In a rope-driven camera lift, the block that holds the sheaves stands 422 mm above the foot that pushes it up. Design the post between the two.

The foot ends in a round plug, Ø31.8 and 20 long, with a flat shoulder around it. The sheave block has the same plug pointing down. The shoulders are the 422 mm apart. A lifting screw with a Ø23 washer on its end moves up and down inside the post. Outside, another foot with a Ø40 hole slides along most of the length and must not touch.

The ropes press down with 660 N in total. If one breaks, the same force acts 5.5 mm off centre. It is enclosed and dry. One per lift, twelve a year.

The plugs call for a bore of 32 and the sliding foot for less than Ø40 outside, so a tube of 36 × 2 fits: 2 mm of air around it, and ample room for the screw's washer inside. It is drawn 6061-T6 tube, sawn a little over length and faced at both ends in a lathe to 422 mm. No other machining is needed.

The plugs leave a 0.1 mm gap all round for adhesive. The tube's ends stand on the shoulders, so the rope load goes through metal and the bond only keeps the parts in line. The ends must be square for that, and to keep the post upright: a saw cut 0.2 mm out of square across the 36 mm would lean the top by 0.2 × 422/36 = 2.3 mm, and the sliding foot would touch. Faced square within 0.05 mm, the lower end leans it by 0.6 mm at most.

The section is 214 mm², so 660 N gives 3 MPa. With one rope gone, the offset adds 660 × 5.5/1,720 = 2 MPa. As a post fixed at the foot and free at the top, it would buckle near 30 kN.

The part in CadQuery (millimetres):

```python
"""Mast."""

import cadquery as cq

MIDDLE_Z0 = 244
STAGE_SPIGOT = 14
MAST_D = 36
MAST_WALL = 2
MAST_TOP = 680
MAST_Z = MIDDLE_Z0 + STAGE_SPIGOT


def plain_ring(outside, bore, length):
    return cq.Workplane("XY").circle(outside / 2).circle(bore / 2).extrude(length)


def make_mast():
    return plain_ring(MAST_D, MAST_D - 2 * MAST_WALL, MAST_TOP - MAST_Z)


result = make_mast()
```
